- A curved container floor swings on a side plate at each end, but only the left plate is driven. This part carries the drive across to the right one.
- Datum: the swing axis.
- Side plates: inner faces 822.4 apart. Each has a 6 mm hole at a radius of 212, which vents a hollow part welded between them.
- The floor's outer surface has a radius of 202. It is thin sheet and may be joined to this part.
- Nothing may reach beyond a radius of 232, where the fixed housing begins.
- Torque: 110 Nm at the drive, of which half, 55 Nm, goes across.
- The right side should lag by no more than about 1°.
- Constantly wet with dung.
- 25 a year.

Twist decides this part, not strength, and a closed section resists twist best for its weight. Between the radii of 202 and 232 there are 30 mm, so a flat rectangular tube fits: 40 × 20 × 2, with its wide side along the floor. It reaches to about 222.

55 Nm over 822 mm twists it by 55,000 × 822 / (77,000 × 34,200) = 0.0172 rad, or 1.0°; 45 Nm gives 0.8°. The shear stress is about 20 MPa.

It is stock 304 tube, sawn square to 822.4. The length sets the distance between the side plates during welding. Welded along the floor as well, it stiffens the thin sheet under the load. It is pickled with the finished floor.

The model, in CadQuery:

```python
"""Flap tube. Carries the drive across to the right sector: 45 Nm twist it by 0.8 degrees.
The origin is the tube's middle; the swing axis runs parallel to x, at z = 212."""

import cadquery as cq

LUG = 6
TUBE = 40
TUBE_WALL = 3
TUBE_R = 4.5
CHEEK_X = 401
CHEEK_T = 4
CHEEK_OUT = CHEEK_X + CHEEK_T
FLAP_TUBE = (40, 20, 2)
BUSH_FLANGE = (34, 2.8)
SHIM_T = 3
SHIM_PLAY = 0.4
LUG_GAP = SHIM_T + SHIM_PLAY + BUSH_FLANGE[1]
SECTOR_X = CHEEK_OUT + LUG_GAP + LUG / 2


def box_tube(length, wall, w=TUBE, h=TUBE):
    """Makes a square or rectangular tube along x."""
    outer = cq.Workplane("XY").box(length, w, h).edges("|X").fillet(TUBE_R + wall - TUBE_WALL)
    bore = (
        cq.Workplane("XY")
        .box(length, w - 2 * wall, h - 2 * wall)
        .edges("|X")
        .fillet(TUBE_R - TUBE_WALL)
    )
    return outer.cut(bore)


result = box_tube(2 * SECTOR_X - LUG, FLAP_TUBE[2], *FLAP_TUBE[:2])
```
